A valve needle is worked from a knob well behind its housing, past hoses that hang in between. Design the piece that guides the needle and gives it its thread. It is turned by hand at up to 0.3 N m; 20 a year.

Distances run from the housing's outer face along the needle. The face has a 22 mm recess, 1 mm deep, and four M3 screws stand 8 mm out of its floor on a 7.6 mm radius at 45°. With the valve shut, the needle has an 8 mm plain shank from 3 to 32 mm, a 6.6 mm thread relief to 34 mm, an M8 x 1 thread to 52 mm, a 6.8 mm collar to 56 mm and a 6 mm shaft beyond. The knob starts at 64 mm. The needle goes in from the housing's end. It must open by one turn, and no further.

Thread, guide and end stop can all be bored into one turned piece. I choose acetal, because a steel thread runs in it without grease. At 0.3 N m and a friction of 0.2 the thread pushes with about 300 N, spread over 18 mm of engagement, or roughly 1 MPa.

The outside is 22 mm, and a 1 mm length of it centres the tube in the recess. It ends at 63 mm, 1 mm short of the knob.

Inside, an 8.5 mm bore clears the plain shank as far as 34 mm. The M8 x 1 thread follows, and then a 7 mm bore with its floor at 57 mm. The needle's collar meets that floor after 1 mm, which is one turn. The last 6 mm are reamed to guide the shaft.

Four M3 threads, 9.5 mm deep, lie midway in the wall, with almost 1.9 mm of plastic on both sides.

The model, in CadQuery:

```python
"""Knob tube."""

import cadquery as cq

PITCH = {2: 0.4, 2.5: 0.45, 3: 0.5, 4: 0.7, 5: 0.8}
EDGE = 0.3
STEM_D = 6
RUNNING = 0.05
HOUSING_BACK = -19
PLATE_T = 5
NEEDLE_Y = -10
NEEDLE_STOP = 70
TUBE_D = 22
TUBE_L = 63
TUBE_PILOT, TUBE_BOLT_R, TUBE_CLEAR = 1, 7.6, 35
TUBE_STOP = HOUSING_BACK - PLATE_T + TUBE_PILOT - NEEDLE_Y + NEEDLE_STOP + 1  # one turn open

CLEAR_D, THREAD_D, CORE_D = 8.5, 8, 7
BOLT_D, BOLT_DEPTH = 3, 9.5
BOLT_DRILL_D = BOLT_D - PITCH[BOLT_D]
BOLT_DRILL_DEPTH = BOLT_DEPTH + 3 * PITCH[BOLT_D]

piece = (
    cq.Workplane("XY", origin=(0, 0, -TUBE_PILOT))
    .circle((TUBE_D - RUNNING) / 2)
    .extrude(TUBE_L + TUBE_PILOT)
    .edges("%CIRCLE")
    .chamfer(EDGE)
)

# clearance, thread, its core and the stem's reamed hole, from the mouth up
clear_end = TUBE_CLEAR - TUBE_PILOT
thread_end = TUBE_STOP - 1.6 - TUBE_PILOT
core_end = TUBE_STOP - TUBE_PILOT
bore = (
    cq.Workplane("XZ")
    .polyline([
        (0, -TUBE_PILOT),
        (CLEAR_D / 2, -TUBE_PILOT),
        (CLEAR_D / 2, clear_end),
        (THREAD_D / 2, clear_end + 0.3 * (CLEAR_D - THREAD_D)),  # the drill's point
        (THREAD_D / 2, thread_end),
        (CORE_D / 2, thread_end),
        (CORE_D / 2, core_end),
        (STEM_D / 2, core_end),
        (STEM_D / 2, TUBE_L),
        (0, TUBE_L),
    ])
    .close()
    .revolve(360, (0, 0, 0), (0, 1, 0))
)

bolt_hole = (
    cq.Workplane("XZ")
    .polyline([
        (0, 0),
        (BOLT_D / 2, 0),
        (BOLT_D / 2, BOLT_DEPTH),
        (BOLT_DRILL_D / 2, BOLT_DEPTH),
        (BOLT_DRILL_D / 2, BOLT_DRILL_DEPTH),
        (0, BOLT_DRILL_DEPTH + 0.3 * BOLT_DRILL_D),  # the drill's point
    ])
    .close()
    .revolve(360, (0, 0, 0), (0, 1, 0))
    .val()
)
bolt_holes = (
    cq.Workplane("XY", origin=(0, 0, -TUBE_PILOT))
    .polarArray(TUBE_BOLT_R, 45, 360, 4)
    .eachpoint(lambda loc: bolt_hole.moved(loc))
)

result = piece.cut(bore).cut(bolt_holes)
```
